The front end of a slide's feed screw needs a bearing support that leaves the screw free to lengthen and can shift 0.3 mm sideways while the screw is lined up. Take the screw's axis and the support's front face as datum. The bearing, 35 mm outside and 11 wide, starts 5 mm back. The ground floor lies 28 mm below the axis in an 88 mm wide channel, with M6 threads at ±26 mm and 6 mm dowels at ±36, all 10 mm back. A saddle passes 24 mm above the axis. Toward the rear, two buffers on M4 studs stand at ±34, 14 below the axis, and two steel stops on M5 studs at ±35, 10 above it. In a runaway the buffers push forward with 3.9 kN and the stops with 4.1 kN. Yearly need: 60.

Lining up the screw decides most of this part. Height comes from grinding the foot together with the other support's, to one centre height. Sideways, both dowel holes are slots, and the 6.6 mm screw holes leave 0.3 mm each way; the screws are tightened once the position is found.

It is a C45 block, 84 mm wide and 20 long, milled and bored from bar in four set-ups and blackened. Its top is 22 mm above the axis, 2 mm under the saddle, so the M6 heads are sunk 6.5 mm. The 35 mm bore runs right through without a shoulder, and the bearing slides in it as the screw warms.

The runaway is the hard case. About the foot's front edge, (3.9 × 14 + 4.1 × 38) / 10 = 21 kN pulls on the two screws. That is 10.5 kN each, or 523 MPa, below the 640 MPa yield of class 8.8 but with little margin. Nor would the foot stay down: an M6 of class 8.8 clamps with about 10 kN, and once the foot lifts, nothing holds the support sideways in its slots. The two screws must therefore be class 12.9, tightened to 16 N m, which clamps with about 16 kN each.

CAD program (OpenSCAD, mm):

```openscad
// Free support. Origin: on the screw's axis, in the front face.

$fn = 96;
eps = 0.01;

// [size, diameter or pitch]
PITCH = [[4, 0.7], [5, 0.8], [6, 1], [8, 1.25], [10, 1.5]];
TAP_DRILL = [[4, 3.3], [5, 4.2], [6, 5], [8, 6.8], [10, 8.5]];
CLEARANCE = [[4, 4.5], [5, 5.5], [6, 6.6], [8, 9], [10, 11]];
COUNTERBORE = [[4, 8], [5, 9.5], [6, 11], [8, 14], [10, 18]];
DRILL_POINT = 140;
LEAD_IN = 0.5;
SLIP = 0.03;
FLOAT = 0.5;  // a slot lets its dowel move so far each way
UP = [0, 0, 0];
DOWN = [180, 0, 0];
FORE = [0, 90, 0];
BOTH = [-1, 1];
SCREW_Z = 44;
FLOOR_H = 16;

BLOCK_PIECE_W = 84;
BUFFER_Y = 34;
BUFFER_Z = 30;
STOP_Y = 35;
STOP_Z = 54;
THRUST_OUTSIDE = 35;  // here a sealed deep groove ball bearing, 6202-2RS
FREE_L = 20;
SUPPORT_TOP = 22;
SUPPORT_SCREW_Y = 26;
SUPPORT_DOWEL_Y = 36;
SUPPORT_SINK = 6.5;

SUPPORT_FOOT = SCREW_Z - FLOOR_H;

// The hole tools start at z = 0 and go in along +z.

// A blind drilled hole with its point.
module drilled(d, depth) {
    r = d / 2;
    tip = r / tan(DRILL_POINT / 2);
    rotate_extrude()
        polygon([[0, -eps], [r, -eps], [r, depth], [0, depth + tip]]);
}

module tapped(size, depth) {
    drilled(lookup(size, TAP_DRILL), depth + 3 * lookup(size, PITCH));
    translate([0, 0, -eps])
        cylinder(d = size, h = depth + eps);
}

module cleared(size, depth, sink) {
    translate([0, 0, -eps]) {
        cylinder(d = lookup(size, CLEARANCE), h = depth + 2 * eps);
        cylinder(d = lookup(size, COUNTERBORE), h = sink + eps);
    }
}

// A slot along y, for the error of the dowels' pitch.
module dowel_slot(d, depth) {
    r = (d + SLIP) / 2;
    drilled(d - 0.2, depth + 0.5);
    hull()
        for (s = BOTH)
            translate([0, s * FLOAT, -eps])
                cylinder(r = r, h = depth + eps);
    hull()
        for (s = BOTH)
            translate([0, s * FLOAT, -eps])
                cylinder(r1 = r + LEAD_IN + eps, r2 = r - eps, h = LEAD_IN + 2 * eps);
}

// A through bore with a lead-in at its mouth.
module bore_with_lead_in(d, depth) {
    r = d / 2;
    translate([0, 0, -eps]) {
        cylinder(r = r, h = depth + 2 * eps);
        cylinder(r1 = r + LEAD_IN + eps, r2 = r - eps, h = LEAD_IN + 2 * eps);
    }
}

difference() {
    translate([-FREE_L, -BLOCK_PIECE_W / 2, -SUPPORT_FOOT])
        cube([FREE_L, BLOCK_PIECE_W, SUPPORT_FOOT + SUPPORT_TOP]);

    translate([-FREE_L, 0, 0])
        rotate(FORE)
            bore_with_lead_in(THRUST_OUTSIDE, FREE_L);

    for (s = BOTH) {
        translate([-FREE_L, s * BUFFER_Y, BUFFER_Z - SCREW_Z])
            rotate(FORE)
                tapped(4, 9);
        translate([-FREE_L / 2, s * SUPPORT_SCREW_Y, SUPPORT_TOP])
            rotate(DOWN)
                cleared(6, SUPPORT_TOP + SUPPORT_FOOT, SUPPORT_SINK);
        translate([-FREE_L, s * STOP_Y, STOP_Z - SCREW_Z])
            rotate(FORE)
                tapped(5, 10);
        translate([-FREE_L / 2, s * SUPPORT_DOWEL_Y, -SUPPORT_FOOT])
            rotate(UP)
                dowel_slot(6, 7);
    }
}
```
